- Job: the turning shell of a wheel-hub motor on an indoor robot, at up to 112 rpm round a fixed axle. 600 a year.
- Datum: the tyre's inner face; distances run outward along the axle.
- Tyre: bore 134, 50 wide, bonded on.
- Magnet ring: 115.9 outside, 106 bore, from 14 to 35, bonded in. Inside it stands a fixed stator of diameter 105; its core reaches from 16 to 33, with a recess 52 across and 2 deep in the outer face; its windings reach from 12 to 37, between radii 31 and 47.
- Axle: diameter 17, ends at 43. A 6003 bearing (35 × 10) sits on it from 33 to 43; a second one, from 3 to 13, sits in a cover.
- Cover: closes the inner side at 6, with a 115.94 pilot 2 deep and six M4 screws on a 125 circle.
- Load: 305 N at the tyre's middle (25), 12 N·m peak. Floors may be wet.

The air gap between magnets and stator is only 0.5 mm, so the magnet bore and the bearing seat must run true to each other. I turn both in one chucking from 6061-T6, with the winding room and the magnet's step; the threads follow on the mill.

The 116 bore steps down to 110 at 35, which stops the magnet ring. The rim is 9 thick and gives each M4 thread 2.5 of metal on both sides.

The outer end is a closed 5 mm wall, so that side needs no seal. Its bearing boss, 44 across, stands inside the windings with 9 to spare, and its face at 33 stays 2 off the floor of the core's recess. The outer ring turns under a load that stands still and needs a press fit, so the seat is 34.98. It carries 305 × 17 / 30 = 173 N. Behind it a relief 1.5 deep keeps the turning wall off the fixed axle and inner ring.

Powder coat protects the outside from wet floors.

The model, in build123d:

```python
"""Hub."""

import math
from functools import cache
from build123d import *

HUB_D, HUB_BORE, HUB_FACE, HUB_WALL, HUB_END = 134, 116, 6, 43, 48  # along the axle from the tyre's inner face
HUB_BOSS, HUB_PCD, HUB_SCREWS = 44, 125, 6
STATOR_TO = 33
MAGNET_TO = STATOR_TO + 2
MAGNET_STOP = 110
BEARING_D, BEARING_W, BEARING_AT = 35, 10, (3, 33)  # 6003
BEARING_SEAT = BEARING_D - 0.02
SEAL_D = 30
LOW = (Align.CENTER, Align.CENTER, Align.MIN)
CUT = Mode.SUBTRACT


def turned(*points, mode=Mode.ADD):
    """A body of revolution about z through (radius, height) points."""
    with BuildSketch(Plane.XZ) as profile:
        Polygon(*points, align=None)
    revolve(profile.sketch, Axis.Z, mode=mode)


def disc(d, low, high, at=((0, 0),), mode=Mode.ADD):
    with Locations(*[(x, y, low) for x, y in at]):
        Cylinder(d / 2, high - low, align=LOW, mode=mode)


AXLE_TO = BEARING_AT[1] + BEARING_W
HUB_THREAD, HUB_RELIEF = 10, 1.5


def hub_holes():
    return [(HUB_PCD / 2 * math.cos(k * math.tau / HUB_SCREWS), HUB_PCD / 2 * math.sin(k * math.tau / HUB_SCREWS)) for k in range(HUB_SCREWS)]


@cache
def make_hub():
    r, bore, boss, seat, mouth = HUB_D / 2, HUB_BORE / 2, HUB_BOSS / 2, BEARING_SEAT / 2, BEARING_AT[1]
    with BuildPart() as hub:
        turned((0, HUB_END), (r - 1, HUB_END), (r, HUB_END - 1), (r, HUB_FACE), (bore + 0.5, HUB_FACE), (bore, HUB_FACE + 0.5), (bore, MAGNET_TO), (MAGNET_STOP / 2, MAGNET_TO), (MAGNET_STOP / 2, HUB_WALL),
               (boss, HUB_WALL), (boss, mouth), (seat + 0.5, mouth), (seat, mouth + 0.5), (seat, AXLE_TO), (SEAL_D / 2, AXLE_TO), (SEAL_D / 2, AXLE_TO + HUB_RELIEF), (0, AXLE_TO + HUB_RELIEF))
        disc(4, HUB_FACE, HUB_FACE + HUB_THREAD, hub_holes(), CUT)  # tapped
        disc(3.3, HUB_FACE, HUB_FACE + HUB_THREAD + 3, hub_holes(), CUT)
    return hub.part


result = make_hub()
```
